- Passes a finger's push to a small switch deep inside a cat toy. It must not fall out when its holder is taken off for cleaning.
- Datum: the holder's outer face, depths inward.
- Holder: a 7.2 mm hole through a 1.3 mm lip, then a bore of 9.4 mm. A window 1.6 mm wide in its springy latch, straight above the axis, runs from 5.1 to 8.0 mm deep. The button goes in from the inside.
- A fixed stub starts 6.7 mm deep, with a 2.8 mm guide hole on the axis. Its flats lie 3.0 mm above and 2.6 mm below the axis.
- Switch: plunger at 15.6 mm, 4 N, 0.25 mm travel. Stub and switch can shift 0.15 mm toward the button, which must not press it, and can give way by about 0.3 mm under a push.
- 300,000 a year.

The push has to travel 15 mm down a narrow hole, so the button is a cap with a long stem, moulded in one piece of clear polycarbonate.

The cap is 6.8 mm across and lies 0.1 mm below the holder's face. Its 9 mm flange stops it behind the lip. The stem tapers from 2.6 to 2.3 mm and ends 0.45 mm short of the switch, so the 0.15 mm shift can't press it. At 4 N it carries 4 / (π × 1.15²) = 1 MPa.

Two legs, 2.4 mm wide, guide the cap in the bore and pass beside the stub's flats. The upper one has an ear that reaches 5.5 mm from the axis. Its ramp springs the latch open on the way in, and its square side then holds the button. The ear has 1.3 mm of free stroke; the switch needs 0.7, or 1.0 when the inside gives way.

A flat on the flange keeps the gate's scar clear of the bore.

The part in build123d (millimetres):

```python
"""Button, drawn in its place in the toy: z runs inward along the axis, y is up, and the outer face of its holder, the buckle, is at z = -34.1."""

from build123d import *

DRAFT = 0.5
LEAD_IN = 0.3
BLEND_R = 0.35  # in the inside corners of mouldings
BOARD_Z = -16
SWITCH_H = 2.5
RING_HUB_OUT = 32.6
BUCKLE_T = 1.5
BUCKLE_LIP_T = 1.3
BUTTON_R, BUTTON_SUNK, BUTTON_FLANGE_R, BUTTON_GATE_X, BUTTON_STEM_R = 3.4, 0.1, 4.5, 4.1, 1.2  # flange and stem
BUTTON_LEG_W, BUTTON_LEG_Y, BUTTON_LEG_END = 2.4, 3.2, -27.4
EAR_W, EAR_L, EAR_R = 1.2, 1.4, 5.5  # an ear on the button rides in a window of the latch, so that the button stays in the buckle
BUTTON_FLANGE_Z = BUCKLE_LIP_T - BUCKLE_T - RING_HUB_OUT
BUTTON_PLAY = 0.45  # before it meets the switch, so that the shift of stub and switch can't press it


def profile(*points, plane=Plane.XZ, blends=()):
    """A closed outline. A third number is the radius of the arc that leads to that point, positive if it turns clockwise. The corners nearest to blends are rounded."""
    with BuildSketch(plane) as outline:
        with BuildLine():
            for a, b in zip(points, points[1:] + points[:1]):
                if len(b) > 2:
                    RadiusArc(a[:2], b[:2], b[2])
                else:
                    Line(a[:2], b)
        make_face()
        for corner in blends:
            fillet(outline.vertices().sort_by_distance(corner)[0], BLEND_R)
    return outline.sketch


face_z, flange_z = BUTTON_SUNK - RING_HUB_OUT - BUCKLE_T, BUTTON_FLANGE_Z
tip_z, ear_z = BOARD_Z - SWITCH_H - BUTTON_PLAY, BUTTON_LEG_END - EAR_L
with BuildPart() as button:
    revolve(profile(
        (0, face_z), (BUTTON_R - 0.5, face_z), (BUTTON_R, face_z + 0.5, -0.5), (BUTTON_R, flange_z), (BUTTON_FLANGE_R, flange_z), (BUTTON_FLANGE_R, flange_z + 1),
        (BUTTON_R - 0.6, flange_z + 1), (BUTTON_R - 0.7, flange_z), (BUTTON_STEM_R + 0.1, flange_z), (BUTTON_STEM_R - 0.05, tip_z - LEAD_IN), (BUTTON_STEM_R - 0.05 - LEAD_IN, tip_z), (0, tip_z)), Axis.Z)
    # Two legs guide it in the buckle, and the upper one carries the ear
    with BuildSketch(Plane.XY.offset(flange_z + 1)):
        Circle(BUTTON_FLANGE_R)
        Rectangle(BUTTON_LEG_W, 3 * BUTTON_FLANGE_R, mode=Mode.INTERSECT)
        Rectangle(BUTTON_FLANGE_R, 2 * BUTTON_LEG_Y, mode=Mode.SUBTRACT)
    extrude(amount=BUTTON_LEG_END - flange_z - 1, taper=DRAFT)
    root_r = BUTTON_FLANGE_R - 0.3
    extrude(profile((root_r, ear_z), (BUTTON_FLANGE_R, ear_z), (EAR_R, BUTTON_LEG_END - LEAD_IN), (EAR_R, BUTTON_LEG_END), (root_r, BUTTON_LEG_END), plane=Plane.YZ), EAR_W / 2, both=True)
    # A flat on the flange keeps the gate's scar off the bore
    split(bisect_by=Plane.YZ.offset(BUTTON_GATE_X), keep=Keep.BOTTOM)

result = button.part
```
